A robot stand needs an upright between its floor plate and its top ring.
- The floor plate's top is the datum, z = 0. The ring's underside is at z = 256.9 mm.
- The ring is 372 mm outside and 240 mm inside. It has six M12 threaded holes on a 330 mm circle, which must stay clear of the upright and its joint.
- Four ribs, 90° apart, will be cut to suit the upright's outside.
- The arm above can apply 1,070 N m of overturning moment and the same twist.
- The stand is hosed down.
- Stiffness matters more than strength, since any lean is magnified at the arm's tip.
- Quantity: 400 a year.

Stiffness for little weight calls for the widest closed section that fits under the ring. A round tube bends equally in all directions and also takes the twist.

The M12 holes begin at radius 165 − 6 = 159 mm. A tube 304.8 mm across ends at 152.4 mm, which leaves 6.6 mm for a weld bead. The wall is 6.35 mm. Overturning gives only 1,070,000 / (π × 149.2² × 6.35) = 2.4 MPa, so strength doesn't set it; the wall gives a sound fillet weld to thick plates.

It is S235 tube, sawn square to 256.9 mm, with no further machining. It weighs about 12 kg. Welded all round at both ends and then powder coated, it leaves no open joint outside for water.

The model, in CadQuery:

```python
"""Column."""

import cadquery as cq

STAND_H = 420
STAR_TOP = 125
COLUMN_R = 152.4
TOP_T = 19.05
COLUMN_WALL = 6.35
TOP_Z = STAND_H - 2 * TOP_T

result = (
    cq.Workplane("XY")
    .circle(COLUMN_R)
    .circle(COLUMN_R - COLUMN_WALL)
    .extrude(TOP_Z - STAR_TOP)
)
```
